- Grips the cable harness where it enters a folding drone arm, so that folding doesn't tug at the plugs inside the body.
- Seat: a round recess of 33 mm diameter, 6 mm deep, in the end of a tube with a 32 mm bore.
- Harness: seven leads in a bundle about 11 mm across, on the tube's axis. Its plugs are already fitted, and they are larger than the bundle.
- Motion: each fold draws on the harness beyond the grommet.
- Open air, from frost to summer heat.
- Yearly need: 400.

The plugs are on before the grommet, so it has to open. A 1 mm slit from the centre to the rim lets it go round the bundle.

The seat then does the gripping. The disc is 33.6 mm across for a 33 mm recess, so pressing it in takes about 1.9 mm off the circumference. That closes the slit and still squeezes the leads. The 10 mm hole is a millimetre smaller than the bundle, for the same reason.

EPDM stands weather and stays soft in frost. The part is flat, so it is cut by laser from 6 mm sheet, which fills the recess, and needs no mould.

The model, in FreeCAD:

```python
"""Tail grommet. Slit, to go round the threaded harness; its seat in the tube's end squeezes it shut on the leads, so that folding doesn't pull on the plugs."""

import FreeCAD as App
import Part
from FreeCAD import Vector

TAIL_GROMMET_T, GROMMET_SEAT, GROMMET_SQUEEZE, HARNESS_D = 6, 33, 0.6, 10  # the seven leads make a bundle of 11

grip = Part.makeCylinder((GROMMET_SEAT + GROMMET_SQUEEZE) / 2, TAIL_GROMMET_T)
harness = Part.makeCylinder(HARNESS_D / 2, TAIL_GROMMET_T)
slit = Part.makeBox(GROMMET_SEAT, 1, TAIL_GROMMET_T, Vector(0, -0.5, 0))

result = grip.cut(harness).cut(slit).removeSplitter()
Part.show(result)
```
